This part joins a toy robot's upper body to its hips, and both of the waist's movements happen at its faces. Dimensions are from the point where the vertical turning axis meets the top of the hip bar.

- It turns on the flat hip bar, held by a plastic screw from above: head 15.6 mm wide and 5.5 mm high, 8.9 mm shank, 9.1 mm over its two locking lands, with flats 7.6 mm apart. The head cannot be reached once the robot is built, so the joint is tightened by the nut under the bar alone.
- The flat spine leans sideways against it. The spine's front face is 16 mm behind the axis and must stand square to the bar; the lean axis is 18.5 mm up.
- A second screw, with the same shank but no flats, comes through the spine from behind, into a nut 16 mm across flats and 6 mm thick. The nut goes in from the front after the first screw is in place. It must stay put and not turn.
- Loads: 40 N of clamp at each joint and 36 mN·m at the lean axis.

100,000 a year.

Two flat joints at right angles make this an angle bracket, in PP for stiffness. It is 22 mm wide, with 2 mm floors inside 4 mm rims.

The foot's hole is 9.4 mm, cut to 7.8 mm across two flats. It keys the screw, so turning the nut below is enough to tighten the waist. The head lies in a pocket 16.8 mm wide.

The upright has a hexagonal trap of 16.4 mm. Six crush ribs close it to 15.85 mm and pinch the nut until the screw arrives. On its way in, the nut's lowest corner passes 9.4 mm above the bar, and the first screw's head ends at 7.5 mm, so there is 1.9 mm to spare.

The mould parts under the foot. Two slides form the upright, so both its faces stay square to the foot. The corner has radii of 3 mm outside and 1 mm inside.

The model, in CadQuery:

```python
"""Waist bracket. A right-angle bracket: its foot swivels on the hip bar and keys the screw there, and the spine leans on its upright.
Origin in the outer corner, level with the top of the hip bar and 16 mm behind the turning axis; +x points forward, +z up."""

import math

import cadquery as cq

PITCH = 32
HOLE_LEAD = 0.4
DRAFT = 1
BRACKET_W = 22
BRACKET_T, BRACKET_FLOOR = 4, 2
BRACKET_EDGE_R = 0.7
BRACKET_HOLE_D = 9.4  # a close fit that still clears the 9.1 over the screws' locking lands
POCKET_W, POCKET_FLOOR_R = 16.8, 0.5
INSIDE_R = 1
WAIST_REACH, WAIST_RISE = PITCH / 2, 18.5  # the waist bracket's holes, from its corner
WAIST_CORNER_R = 3
SHANK_AF = 7.6  # across the flats of the screw in the foot
KEYHOLE_AF = SHANK_AF + 0.2  # the waist bracket's foot holds its screw by the flats, so the spanner alone tightens the waist
NUT_AF = 16
NUT_PINCH_AF = NUT_AF - 0.15  # a trap pinches its nut, which then stays put until the screw comes
NUT_TRAP_AF = NUT_AF + 0.4
CRUSH_RIB_R = 0.8


def bracket_flange(reach):
    """One flange of a bracket: its back on z = 0, the bend on the y axis, its round end about x = reach."""
    end, top = reach + BRACKET_W, BRACKET_T + 1
    mitre = (
        cq.Workplane("XZ")
        .polyline([(-1, -1), (end, -1), (end, top), (top, top)])
        .close()
        .extrude(BRACKET_W, both=True)
    )
    return (
        cq.Workplane("XY")
        .slot2D(2 * reach + BRACKET_W, BRACKET_W)
        .extrude(BRACKET_T, taper=DRAFT)
        .edges(">Z")
        .fillet(BRACKET_EDGE_R)
        .intersect(mitre)
    )


def flange_hole(reach, seat=None, flats=BRACKET_W):
    """The hole in a flange. seat: the height at which it has a lead-in; flats: its width along the flange, if it keys the screw."""
    section = cq.Sketch().circle(BRACKET_HOLE_D / 2).rect(flats, BRACKET_W, mode="i")
    hole = (
        cq.Workplane("XY", origin=(reach, 0, 0))
        .placeSketch(section)
        .extrude(BRACKET_T + INSIDE_R, both=True)
    )
    if seat:
        lead_in = (
            cq.Workplane("XY", origin=(reach, 0, seat - HOLE_LEAD))
            .placeSketch(section)
            .extrude(2 * HOLE_LEAD, taper=-30)
        )
        hole = hole.union(lead_in)
    return hole


def head_pocket(reach):
    """The D-shaped hollow inside a flange's rim, in which a screw head lies."""
    r, corner = POCKET_W / 2, 2
    return (
        cq.Workplane("XY", origin=(reach, 0, BRACKET_FLOOR))
        .moveTo(0, -r)
        .threePointArc((r, 0), (0, r))
        .lineTo(corner - r, r)
        .tangentArcPoint((-corner, -corner))
        .lineTo(-r, corner - r)
        .tangentArcPoint((corner, -corner))
        .close()
        .extrude(BRACKET_T, taper=-2 * DRAFT)
        .edges("<Z")
        .fillet(POCKET_FLOOR_R)
    )


def stand_up(flange):
    """Turn a flange's shape into the upright's place in the waist bracket."""
    return flange.rotate((0, 0, 0), (1, 0, 1), 180)


foot, upright = (bracket_flange(reach) for reach in (WAIST_REACH, WAIST_RISE))
foot_pocket = head_pocket(WAIST_REACH)
foot_hole, upright_hole = flange_hole(WAIST_REACH, BRACKET_FLOOR, KEYHOLE_AF), flange_hole(WAIST_RISE)

bracket = (
    foot.union(stand_up(upright))
    .edges("|Y")
    .edges(cq.selectors.NearestToPointSelector((0, 0, 0)))
    .fillet(WAIST_CORNER_R)
    .edges("|Y")
    .edges(cq.selectors.NearestToPointSelector((BRACKET_T, 0, BRACKET_T)))
    .fillet(INSIDE_R)
    .cut(foot_pocket)
    .cut(foot_hole)
    .cut(stand_up(upright_hole))
)

trap = cq.Plane(origin=(BRACKET_FLOOR, 0, WAIST_RISE), xDir=(0, 0, 1), normal=(1, 0, 0))
nut_trap = (
    cq.Workplane(trap)
    .polygon(6, NUT_TRAP_AF / math.cos(math.radians(30)))
    .extrude(BRACKET_T, taper=-DRAFT)
)
crush_ribs = (
    cq.Workplane(trap)
    .polarArray(NUT_PINCH_AF / 2 + CRUSH_RIB_R, 30, 360, 6)
    .circle(CRUSH_RIB_R)
    .extrude(BRACKET_T - BRACKET_FLOOR - HOLE_LEAD)
)

result = bracket.cut(nut_trap).union(crush_ribs)
```
